At each end of a floor track a buffer stops a runaway table. The buffer is on a steel post, and this part joins the post to the concrete.

All positions are from the middle of the concrete block's top, which is 540 mm wide and 600 mm long, its length along the track. The post is a 200 × 200 mm box on the centre line, and its face toward the table is 20 mm in front of the middle. The buffer pushes it away from the table with 310 kN, 290 mm above the concrete. M20 sockets can be cast in wherever you want them. The load comes only in an accident, but nothing may yield. Indoors. Eight a year.

310 kN at 290 mm tips the stand with 90 kN m about the foot's back edge. Long levers for the front screws matter most, so the foot uses nearly the whole length of the block: it is 590 mm long and 400 mm wide.

Eight M20 screws stand in two rows 310 mm apart, at a pitch of 165 mm. Sharing the moment by distance from the back edge, each front screw pulls about 50 kN, or 206 MPa on its 245 mm². The 310 kN also shears the eight screws, with 39 kN or 158 MPa each if they share it evenly. Pull and shear together make √(206² + 3 × 158²) = 342 MPa. The screws are of class 12.9, which yields at 1080 MPa, so there is room for uneven sharing in holes with play.

The four screws in front of the post's face bend the plate there with 27 kN m. At 50 mm thick it sees 164 MPa. A 30 mm plate would see 455 MPa and yield. I therefore cut it from 50 mm S355, which also welds readily to the post.

The holes are 22 mm, to allow for the scatter of cast-in sockets. The corners are rounded to 20 mm.

The part in CadQuery (millimetres):

```python
"""Stand foot."""

import cadquery as cq

STAND_L = 600
STAND_W = 400
STAND_T = 50
w = STAND_W
length = STAND_L - 10
t = STAND_T
corner = 20

result = (
    cq.Workplane("XY")
    .box(w, length, t, centered=(True, True, False))
    .edges("|Z")
    .fillet(corner)
    .faces(">Z")
    .workplane(origin=(0, 0, t))
    .rarray(STAND_W - 90, (STAND_L + 60) / 4, 2, 4)
    .hole(22)
)
```
